- The fixed axle on which a camera head pans, at the top of a mast.
- Heights from the mast's upper end. The mast is a tube of 21 mm bore and 25 mm outside, bonded.
- Two 6800 bearings, 10 mm bore, with a spacer between them: a stack 19 mm long that starts at 6 mm. The inner rings are clamped by a 1 mm washer and a thin M8 × 1 nut, 4 mm high.
- A housing 29 mm across turns round the stack, from 6 mm up.
- A servo coupler with a 6 mm bore begins at 31 mm. Its M4 set screw is at 35 mm, and the bore ends at 43.5 mm.
- Load: 53 N sideways, 128 mm up. The nut is tightened to about 8 N m.
- Two a year, indoors.

Everything lies on one axis, so it is turned from bar in one piece. The spigot is 20.7 mm across and 30 mm long, which leaves a glue gap. A 29 mm flange rests on the tube, and a 12.8 mm step on it touches only the lower bearing's inner ring.

The 9.99 mm journal ends 0.3 mm below the top of the stack, so the nut clamps the rings and not the shoulder. Bending at the lower bearing is 53 N × 119 mm, or 64 MPa.

The nut decides the alloy. Its 8 N m pulls with about 5 kN, which is 146 MPa in the 6.6 mm thread relief. About half of the 8 N m also twists the relief, with 71 MPa; together that is 191 MPa. 7075-T6 leaves a factor of 2.6, 6061 only 1.4. The 5.98 mm stub has a flat for the set screw, so a burr cannot lock the coupler on.

The part in CadQuery (millimetres):

```python
"""Mast head. z runs up from the ground; the mast's upper end lies at MAST_TOP."""

import cadquery as cq

SMALL_BORE = 10
SMALL_RING = 12.8
MAST_D = 25
MAST_WALL = 2
MAST_TOP = 613
HEAD_D, HEAD_FLANGE_T = 29, 5
HEAD_SPIGOT, PAN_SPAN, PAN_STUB, PAN_STUB_TOP, PAN_SCREW_Z = 30, 19, 6, 652, 648
PAN_THREAD = 8
PAN_THREAD_L = 5.5

PAN_Z = MAST_TOP + HEAD_FLANGE_T + 1

# spigot, neck and thread for the pan bearings, and stub for the servo's coupler
spigot, r, stub, start = MAST_D / 2 - MAST_WALL - 0.15, SMALL_BORE / 2 - 0.005, PAN_STUB / 2 - 0.01, MAST_TOP - HEAD_SPIGOT
flange, seat, neck, thread = MAST_TOP + HEAD_FLANGE_T, PAN_Z + PAN_SPAN - 0.3, PAN_Z + PAN_SPAN + PAN_THREAD_L, PAN_THREAD / 2
head = (
    cq.Workplane("XZ")
    .polyline([
        (0, start), (spigot - 0.6, start), (spigot, start + 0.6), (spigot, MAST_TOP),
        (HEAD_D / 2, MAST_TOP), (HEAD_D / 2, flange), (SMALL_RING / 2, flange), (SMALL_RING / 2, PAN_Z), (r, PAN_Z),
        (r, seat - 0.4), (r - 0.4, seat), (thread - 0.7, seat), (thread - 0.7, seat + 1.5),
        (thread, seat + 1.5), (thread, neck - 0.6), (thread - 0.6, neck),
        (stub, neck), (stub, PAN_STUB_TOP - 0.4), (stub - 0.4, PAN_STUB_TOP), (0, PAN_STUB_TOP),
    ])
    .close()
    .revolve(360, (0, 0, 0), (0, 1, 0))
)
# flat for the set screw
flat = cq.Workplane("YZ", origin=(-PAN_STUB / 2 - 0.5, 0, PAN_SCREW_Z)).rect(2 * PAN_STUB, 6).extrude(1)

result = head.cut(flat)
```
